We need 2,000 a year of the lower support wheel for a track-borne pallet. Other wheels fix the pallet's height, so this one only keeps its distance from a flat steel rail, 30 mm high, and must be free to shift across it.

From the wheel's axis, the rail's face is at 19.5 mm and the pocket's back wall at 20.5 mm. The pocket is 16 mm wide. The wheel presses onto two bearings, 8 x 19 x 6 mm. Between their inner rings is a spacer 2.0 mm long, with a central flange 15.4 mm across and 1 mm thick. The load is up to 300 N radially at 1,225 rpm, from 0 to 50 °C. Low mass matters, and the wheel shouldn't score the rail.

With the rail 19.5 mm from the axis, the diameter has to be 39 mm. The rim is a plain cylinder, so it can shift across the rail. Edges rounded to 3 mm leave an 8 mm running band and keep a corner from digging in when the pallet leans.

Acetal keeps the wheel near 18 g and spares the rail. Turning from rod suits the simple round shape and needs no mould at this number.

The width of 14 mm takes both bearings and the spacer. Each seat is 18.88 mm, a press of 0.12 mm, of which heat to 50 °C takes about half. The web is 1.95 mm thick against the spacer's 2.0 mm, so the inner rings always meet the spacer first and the bearings aren't squeezed sideways. A 16 mm hole in the web passes the flange with 0.3 mm all round.

CAD program (CadQuery, mm):

```python
"""Flat wheel."""

import cadquery as cq

LEAD = 0.4
BEARING_D = 19
BEARING_W = 6
HUB_T = 2
WHEEL_W = 2 * BEARING_W + HUB_T
WHEEL_BORE, WHEEL_WEB_D = BEARING_D - 0.12, 16  # still tight at 50 C
WEB_T = HUB_T - 0.05  # the spacer alone sets the bearings apart, so the web can't preload them
FLAT_D = 39
FLAT_EDGE_R = 3

half = [(FLAT_D / 2, WHEEL_W / 2),
        (WHEEL_BORE / 2 + LEAD, WHEEL_W / 2), (WHEEL_BORE / 2, WHEEL_W / 2 - LEAD),
        (WHEEL_BORE / 2, WEB_T / 2), (WHEEL_WEB_D / 2, WEB_T / 2)]

result = (
    cq.Workplane("XZ")
    .polyline(half + [(r, -z) for r, z in half[::-1]])
    .close()
    .revolve(360, (0, 0, 0), (0, 1, 0))
    .edges(cq.selectors.RadiusNthSelector(-1))
    .fillet(FLAT_EDGE_R)
)
```
